- Top cover of a small floor-wiping robot. It shows a rabbit's face, chin toward −x, and is what people touch. 50,000 a year.
- Datum: centre axis, z from the floor.
- Chassis: outer wall of radius 95.2 up to z 20; four screw towers at radius 79, at 62, 118, 242 and 298°, with seats at z 38 in recesses 1.5 deep and 5.8 across. 2.6 mm tapping screws come from below and reach 6 mm past the seats.
- Two oval push buttons, 43.4 × 17, centred at (56.5, ±27), splayed outward by 13°. Their 1.2 mm mounting tabs have 2.6 mm holes 35 inward of centre, ±8 across; tab tops at z 47.7.
- Bow ornament: two 2.4 mm pegs at (10.2, ±13), to be headed over at z 53.4.
- Lamp, 3 mm, at (36.4, 0), tip at z 52.8.
- Charging plug at −45°, axis at z 25.3, grip up to 9 mm across. Its socket sits in an upright chassis wall, 28 wide and up to z 32, whose outer face is 91.4 from the centre axis; the socket's 10.2 mm flange stands 1.5 proud of it.
- A hand leans on the top with 100 N. Stay below z 70 and within radius 105.

The cover needs a good visible face, many fixings on its inside and no screws on top. ABS, injection moulded with a polished cavity, gives all three.

The wall is 2 mm thick under a shallow dome of 430 mm radius. The rabbit's head and ears are raised from it, and the inside follows them 2 mm lower. Measured upright the wall stays even, but square to the steep sides of the ears it is only about 1.1 mm thick. These bands are a few millimetres wide, so they still fill. Eyes and mouth are grooves 0.8 wide and 0.35 deep, made by the tool without printing.

Four 5.6 mm bosses reach down to the towers. Where they meet the skin, the bosses' walls are 1.9 mm thick, nearly as much as the skin itself. With 8.5 mm pilots, which end just short of the dome's underside, and no grooves, the thickest spot would be 2.8 mm, beside the end of each pilot, and the polished face would show sink marks there. So the pilots are 9.5 mm deep, which leaves 1.4 mm of skin over their middle and 1.2 mm at their outer edge, and the skin's underside has a groove round each boss, 0.6 deep and 1.5 wide. Together they bring the thickest spot down to 2.2 mm; the groove alone would hardly change it. A rib 0.6 times as thick as the skin, the usual limit under a visible face, makes as thick a spot at its root.

The button openings leave 0.3 mm all round. Ribs end in flat seats at z 47.7, with 2.4 mm pegs that are staked through the tabs. The lamp shows through a 2.8 mm hole.

The charging port is open at the foot, so the core can shut it off without a slide. An arch of 5 mm radius clears the plug's grip.

The model, in FreeCAD:

```python
"""Shell."""

import FreeCAD as App
import Part
from FreeCAD import Vector
from math import asin, cos, degrees, hypot, radians, sin, sqrt, tan

HEIGHT = 65
WALL = 2
DEEP_DRAFT = 0.6  # tall posts and their cores
PILOT_D = 2.1
PILOT_L = 7.5
BOSS_D = 5.6
PLAY = 0.2  # clearance of the bow's pegs in their holes
PEG_D, PEG_HEAD_D, PEG_HEAD_H = 2.4, 4.4, 1.1  # heat-staked pegs
SHELL_R, SHELL_FOOT = 97.6, 16
FOOT_SPARE = 2  # length below the foot, trimmed off flat
SHELL_BELLY, SHELL_SHOULDER = (96.9, 29), (95.3, 42)  # radius, height
DOME_TOP, DOME_R, DOME_EDGE = 56.2, 430, 91.3
STEP_FOOT = (93.3, 43.8)
HEAD_X, HEAD_RISE, HEAD_R = -38, 5.4, 260
HEAD_ROWS = [(-4.8, 1.03), (0.8, 0.88), (6.2, 0.45)]  # height over the dome's tangent plane, size of the outline
HEAD_HALF = [(-48, 0), (-45.5, 19), (-38.5, 36.5), (-28, 49), (-14, 54), (3, 52), (21, 44.5), (36, 32), (47, 16), (51, 0)]
RIDGE_TOP, RIDGE_R, RIDGE_TILT = 55.5, 135, 8.2  # the raised ears
RIDGE_ROWS = [(-3, 1.03, 1.14), (1.5, 0.97, 0.94), (5.6, 0.86, 0.55)]  # height, length and width of the outline
RIDGE_HALF = [(-43.5, 0), (-41.5, 6.5), (-31, 10.5), (-13, 12.5), (4, 12.5), (17, 9.8), (24.5, 5), (27, 0)]
GROOVE_W, GROOVE_DEPTH = 0.8, 0.35
FACE_ARCS = [[(-30, -13), (-22.8, -24), (-28.8, -32.3)],  # open eye
             [(-24.8, 33.3), (-27.7, 23.5), (-25.3, 13)],  # shut eye
             [(-72.5, 6.8), (-76.4, 3.9), (-78.4, 0)], [(-72.5, -6.8), (-76.4, -3.9), (-78.4, 0)]]  # mouth
FACE_LINES = [[(-27, 30), (-33.8, 32.2)], [(-27.6, 25.8), (-34.4, 27.2)], [(-27.7, 20.8), (-34, 21.7)], [(-27, 16.4), (-33.4, 16.6)],  # lashes
              [(-78.4, 0), (-71, 0)]]
LAMP_X, LAMP_HOLE = 36.4, 2.8
PORT_ANGLE, PORT_W, PORT_TOP, PORT_ARCH_R, PORT_Z = -45, 22, 26.3, 5, 25.3
FRAME_W, FRAME_TOP, FRAME_RISE = 31, 31.6, 0.5
TOWER_R, TOWER_ANGLES, TOWER_TOP = 79, (62, 118, 242, 298), 38  # shell screws
ROOT_D, ROOT_DEPTH = 9, 0.6  # groove in the skin's underside round each screw boss
EAR_X, EAR_Y, EAR_SPLAY, EAR_TILT = 56.5, 27, 13, 10.8
EAR_L = 43.4
EAR_W = 17
EAR_GAP = 0.3
EAR_FOOT = 46.5
ARM_T = 1.2
ARM_Y = 8
EAR_PEGS = [(-35, -ARM_Y), (-35, ARM_Y)]
BOW_PEGS, BOW_SEAT = [(10.2, -13), (10.2, 13)], 53.4
PANEL_R = 91.4


def polar(r, angle, about=(0, 0)):
    return about[0] + r * cos(radians(angle)), about[1] + r * sin(radians(angle))


def dome(r, sink=0):
    """Height of the plain dome at radius r."""
    return DOME_TOP - sink - DOME_R + sqrt(DOME_R**2 - r**2)


TOWERS = [polar(TOWER_R, a) for a in TOWER_ANGLES]
EAR_PLACES = [App.Placement(Vector(EAR_X, s * EAR_Y, 0), App.Rotation(Vector(0, 0, 1), s * EAR_SPLAY)) for s in (-1, 1)]


def post(x, y, d, z0, z1, draft=0.0):
    """A round post or hole: d across at z0, narrowing toward z1 by the draft."""
    high = abs(z1 - z0)
    base, way = Vector(x, y, z0), Vector(0, 0, 1 if z1 > z0 else -1)
    if draft:
        return Part.makeCone(d / 2, d / 2 - high * tan(radians(draft)), high, base, way)
    return Part.makeCylinder(d / 2, high, base, way)


def pad(x, y, long, wide, z0, z1, draft, turn=0.0):
    """A rectangular pad, rib or pocket: long by wide at z0, narrowing toward z1 by the draft."""
    outlines = []
    for z, inset in ((z0, 0), (z1, abs(z1 - z0) * tan(radians(draft)))):
        a, b = long / 2 - inset, wide / 2 - inset
        outlines.append(Part.makePolygon([Vector(-a, -b, z), Vector(a, -b, z), Vector(a, b, z), Vector(-a, b, z), Vector(-a, -b, z)]))
    body = Part.makeLoft(outlines, True, True)
    place = App.Placement(Vector(x, y, 0), App.Rotation(Vector(0, 0, 1), turn))
    return body.transformed(place.toMatrix())


def lead_in(x, y, d, z, way):
    """A chamfer at the mouth of a hole that runs up (1) or down (-1) from z."""
    return post(x, y, d + 0.6, z, z + 0.4 * way, 45)


def pilot(x, y, z, way, depth=PILOT_L):
    hole = post(x, y, PILOT_D, z, z + way * depth, DEEP_DRAFT)
    return hole.fuse(lead_in(x, y, PILOT_D, z, way))


def peg(x, y, z_root, z_seat, staked):
    """A peg that hangs down through a seat: with its staked head, or as moulded, of the same volume."""
    stem = post(x, y, PEG_D, z_root, z_seat)
    if staked:
        end = post(x, y, PEG_HEAD_D, z_seat, z_seat - PEG_HEAD_H)
    else:
        end = post(x, y, PEG_D, z_seat, z_seat - PEG_HEAD_H * (PEG_HEAD_D / PEG_D) ** 2)
    return stem.fuse(end).removeSplitter()


def mirrored(half):
    """The whole of an outline whose half runs from the x axis to the x axis."""
    return half + [(x, -y) for x, y in half[-2:0:-1]]


def tangent_plane(x, y, z, tilt):
    """A plane through (x, y, z) that falls by tilt along its own x."""
    return App.Placement(Vector(x, y, z), App.Rotation(Vector(0, 1, 0), tilt))


def cushion(plane, sections, crown, crown_r):
    """A raised shape: sides that roll inward through a few outlines, under a spherical top."""
    outlines = []
    for high, points in sections:
        curve = Part.BSplineCurve()
        curve.interpolate(
            Points=[plane.multVec(Vector(x, y, high)) for x, y in points],
            PeriodicFlag=True,
            Parameters=[float(i) for i in range(len(points) + 1)],
        )
        outlines.append(Part.Wire([curve.toShape()]))
    body = Part.makeLoft(outlines, True, False, False, 8)
    ball = Part.makeSphere(crown_r)
    ball.Placement = crown * App.Placement(Vector(0, 0, -crown_r), App.Rotation(Vector(1, 0, 0), 90))
    return body.common(ball)


def head():
    plane = tangent_plane(HEAD_X, 0, dome(HEAD_X), degrees(asin(HEAD_X / DOME_R)))
    sections = [(high, [(x * size, y * size) for x, y in mirrored(HEAD_HALF)]) for high, size in HEAD_ROWS]
    crown = plane * App.Placement(Vector(0, 0, HEAD_RISE), App.Rotation())
    return cushion(plane, sections, crown, HEAD_R)


def ridge():
    plane = tangent_plane(0, 0, dome(hypot(EAR_X, EAR_Y)), RIDGE_TILT)
    middle = (RIDGE_HALF[0][0] + RIDGE_HALF[-1][0]) / 2
    sections = [(high, [(middle + (x - middle) * long, y * wide) for x, y in mirrored(RIDGE_HALF)]) for high, long, wide in RIDGE_ROWS]
    return cushion(plane, sections, tangent_plane(0, 0, RIDGE_TOP, EAR_TILT), RIDGE_R)


def radius_arc(start, end, r):
    """The short arc of radius r in the XZ plane that bulges to the left on its way from start to end."""
    run = end - start
    rise = r - sqrt(r**2 - (run.Length / 2) ** 2)
    middle = (start + end) * 0.5 + Vector(-run.z, 0, run.x).normalize() * rise
    return Part.Arc(start, middle, end)


def drum(sink=0.0):
    """The shell's round body, with spare length at the foot: its outside, or the face that lies sink beneath it."""
    foot, belly, shoulder = [Vector(r - sink, 0, z) for r, z in ((SHELL_R, SHELL_FOOT), SHELL_BELLY, SHELL_SHOULDER)]
    top, centre = Vector(0, 0, dome(0, sink)), Vector(0, 0, SHELL_FOOT - FOOT_SPARE)
    low = Vector(foot.x, 0, centre.z)
    if sink > 0:
        shoulder = shoulder + Vector(0.1 * sink, 0, -0.6 * sink)
        edge = Vector(DOME_EDGE - 0.6 * sink, 0, dome(DOME_EDGE - 0.6 * sink, sink))
        rim = [Part.LineSegment(shoulder, edge)]
    else:
        step = Vector(STEP_FOOT[0] - sink, 0, STEP_FOOT[1])
        edge = Vector(DOME_EDGE, 0, dome(DOME_EDGE, sink))
        rim = [radius_arc(step, shoulder, 2.2), radius_arc(edge, step, 3)]
    profile = [
        Part.LineSegment(top, centre),
        Part.LineSegment(centre, low),
        Part.LineSegment(low, foot),
        Part.Arc(foot, belly, shoulder),
        *rim,
        radius_arc(top, edge, DOME_R),
    ]
    face = Part.Face(Part.Wire([c.toShape() for c in profile]))
    return face.revolve(Vector(0, 0, 0), Vector(0, 0, 1), 360)


def skin(body, sink=0.0):
    """The round body with the rabbit's head and ears raised on it."""
    down = Vector(0, 0, -sink)
    ears = [ridge().transformed(place.toMatrix()).translated(down) for place in EAR_PLACES]
    return body.fuse(head().translated(down)).multiFuse(ears)


def port_point(across, z):
    """A point on the upright plane across the charging port."""
    return Vector(*polar(across, PORT_ANGLE + 90, polar(PANEL_R, PORT_ANGLE)), z)


def port_block(foot_w, top_w, z0, z1, r):
    """A block that runs 10 outward from the port's plane, with its upper corners rounded."""
    corners = [port_point(-foot_w / 2, z0), port_point(foot_w / 2, z0), port_point(top_w / 2, z1), port_point(-top_w / 2, z1)]
    block = Part.Face(Part.makePolygon(corners + corners[:1])).extrude(Vector(*polar(10, PORT_ANGLE), 0))
    upper = [e for e in block.Edges if abs(e.Length - 10) < 1e-4 and e.CenterOfMass.z > z1 - 0.01]
    return block.makeFillet(r, upper)


def port_frame():
    """The raised frame round the port, 1 wider at the shell's foot than at its top."""
    low = SHELL_FOOT - FOOT_SPARE
    foot_w = FRAME_W + (FRAME_TOP - low) / (FRAME_TOP - SHELL_FOOT)
    return port_block(foot_w, FRAME_W, low, FRAME_TOP, 4).common(drum(-FRAME_RISE))


def root_groove(x, y):
    """Room that reaches into the skin round a screw boss, against sink marks; the boss is then cut out of it."""
    return post(x, y, ROOT_D, TOWER_TOP, DOME_TOP, DEEP_DRAFT).common(drum(WALL - ROOT_DEPTH))


def slot(points):
    """A round-ended slot along a line or an arc, from HEIGHT down."""
    path = [Vector(x, y, HEIGHT) for x, y in points]
    curved = len(path) == 3
    run = (Part.Arc(*path) if curved else Part.LineSegment(*path)).toShape()
    u0, u1 = run.FirstParameter, run.LastParameter
    stops = (u0, (u0 + u1) / 2, u1)
    spots = [run.valueAt(u) for u in stops]
    ahead = [run.tangentAt(u) * (GROOVE_W / 2) for u in stops]
    left = [p + Vector(-a.y, a.x, 0) for p, a in zip(spots, ahead)]
    right = [p - Vector(-a.y, a.x, 0) for p, a in zip(spots, ahead)]
    outline = [
        Part.Arc(*left) if curved else Part.LineSegment(left[0], left[2]),
        Part.Arc(left[2], spots[2] + ahead[2], right[2]),
        Part.Arc(*right[::-1]) if curved else Part.LineSegment(right[2], right[0]),
        Part.Arc(right[0], spots[0] - ahead[0], left[0]),
    ]
    return Part.Face(Part.Wire([c.toShape() for c in outline])).extrude(Vector(0, 0, -14))


staked = True

room = skin(drum(WALL), WALL)
room = room.multiFuse([root_groove(x, y) for x, y in TOWERS])
room = room.cut([post(x, y, BOSS_D, TOWER_TOP, DOME_TOP, -DEEP_DRAFT) for x, y in TOWERS])  # screw bosses
room = room.cut([post(x, y, 5, BOW_SEAT, DOME_TOP + 2) for x, y in BOW_PEGS])  # flat seats for the bow's staked heads
for place, side in zip(EAR_PLACES, (-1, 1)):
    x, y, _ = place.multVec(Vector(EAR_PEGS[0][0], 0, 0))
    seat = pad(x, y, 1.5, 22, HEIGHT - 3, EAR_FOOT + ARM_T, DEEP_DRAFT, side * EAR_SPLAY)  # seat of the button's mounting tabs
    ribs = []
    for at in EAR_PEGS:
        x, y, _ = place.multVec(Vector(*at, 0))
        ribs.append(pad(x, y, 6.4, 1.5, HEIGHT - 3, EAR_FOOT + ARM_T, DEEP_DRAFT, side * EAR_SPLAY))
        ribs.append(post(x, y, PEG_D + 0.1, EAR_FOOT + ARM_T, HEIGHT - 3, -DEEP_DRAFT))
    room = room.cut(seat.multiFuse(ribs).removeSplitter())

slots = [slot(points) for points in FACE_ARCS + FACE_LINES]
face_lines = slots[0].multiFuse(slots[1:]).removeSplitter()
face_lines = face_lines.cut(head().translated(Vector(0, 0, -GROOVE_DEPTH)))

below = Part.makeBox(240, 240, 10, Vector(-120, -120, SHELL_FOOT - 10))
body = drum().fuse(port_frame()).cut(below)
shell = skin(body)
shell = shell.cut(face_lines)
shell = shell.cut(room)

z = EAR_FOOT - 2
openings = []
for place in EAR_PLACES:
    ellipse = Part.Ellipse(Vector(0, 0, 0), EAR_L / 2 + EAR_GAP, EAR_W / 2 + EAR_GAP)
    opening = Part.Face(Part.Wire([ellipse.toShape()])).extrude(Vector(0, 0, 20))
    openings.append(opening.transformed(place.toMatrix()).translated(Vector(0, 0, z)))
openings.append(post(LAMP_X, 0, LAMP_HOLE, z, z + 20))
openings += [post(x, y, PEG_D + PLAY, z, z + 20) for x, y in BOW_PEGS]
shell = shell.cut(openings)

port = port_block(PORT_W + 0.6, PORT_W, SHELL_FOOT - 1, PORT_TOP, 1)
arch = Part.makeCylinder(PORT_ARCH_R, 10, port_point(0, PORT_Z), Vector(*polar(1, PORT_ANGLE), 0))
shell = shell.cut([port, arch])

for x, y in TOWERS:
    shell = shell.cut(pilot(x, y, TOWER_TOP, 1, 9.5))  # runs into the skin, so that no thick spot is left beside its end

pegs = []
for place in EAR_PLACES:
    for at in EAR_PEGS:
        x, y, _ = place.multVec(Vector(*at, 0))
        pegs.append(peg(x, y, EAR_FOOT + ARM_T, EAR_FOOT, staked))
shell = shell.multiFuse(pegs)

result = shell
Part.show(result)
```
